Where a pen-like wand leaves its upper bearing, a collar must join the steel spindle to a tubular handle, 10 mm outside and 8 mm inside, and keep the spindle from slipping down through the bearing under a pull of up to 20 N. Measured from the bearing's top face, the 3.98 mm spindle ends at 7.75 mm and has a flat, 1.5 mm from its axis and 3.5 mm long, centred at 4 mm. Only the bearing's inner ring, 5.7 mm across, turns with the wand, so nothing else there may be touched; the joint has to come apart for service, fingers slide over it, and 50 are needed a year.

Everything here lies round one axis, so the collar is turned from aluminium 6061-T6 bar, with a reamed 4 mm bore for the spindle.

It stands on a foot 5.5 mm in diameter and 0.5 mm high. The foot rests on the bearing's inner ring and holds the rest of the collar clear of the parts that don't turn. The body has the handle's 10 mm diameter, so fingers feel no step.

An M2.5 set screw, 4 mm above the bearing, presses on the spindle's flat. It holds against both turning and pulling, and undoes with a key. A 3 mm long screw ends 4.5 mm from the axis, just below the surface.

Above the body a 7.9 mm peg enters the handle by 10 mm and is bonded, with 0.05 mm of glue all round. Its wall is still almost 2 mm thick round the bore.

The part in CadQuery (millimetres):

```python
"""Wand collar."""

import cadquery as cq

SET_D = 2.5
GAP = 0.5
PAD_D = 5.5
ROD_D = 10
FLANGE_T = 0.6
LEAD_IN = 0.3
LINK_BEARING = (4, 8, 3, 9.2, FLANGE_T)
COLLAR_L = 7.5
COLLAR_SCREW = 4
HANDLE_BORE = 8
PEG_L = 10


def section(points):
    """Half the section of a turned piece about z, from (diameter, z) corners."""
    return cq.Workplane("XZ").polyline([(d / 2, z) for d, z in points]).close()


COLLAR_FOOT = [(PAD_D, 0), (PAD_D, GAP), (ROD_D - 2 * LEAD_IN, GAP), (ROD_D, GAP + LEAD_IN)]
PEG_D = HANDLE_BORE - 0.1
COLLAR_PEG = [(ROD_D, COLLAR_L), (PEG_D, COLLAR_L), (PEG_D, COLLAR_L + PEG_L - LEAD_IN), (PEG_D - 2 * LEAD_IN, COLLAR_L + PEG_L)]
COLLAR_BORE = [(LINK_BEARING[0], COLLAR_L + PEG_L), (LINK_BEARING[0], LEAD_IN), (LINK_BEARING[0] + 2 * LEAD_IN, 0)]

collar = section([*COLLAR_FOOT, *COLLAR_PEG, *COLLAR_BORE]).revolve(360, (0, 0, 0), (0, 1, 0))

# set screw hole, through the +x wall only
set_screw = cq.Workplane("YZ", origin=(0, 0, COLLAR_SCREW)).circle(SET_D / 2).extrude(ROD_D)

result = collar.cut(set_screw)
```
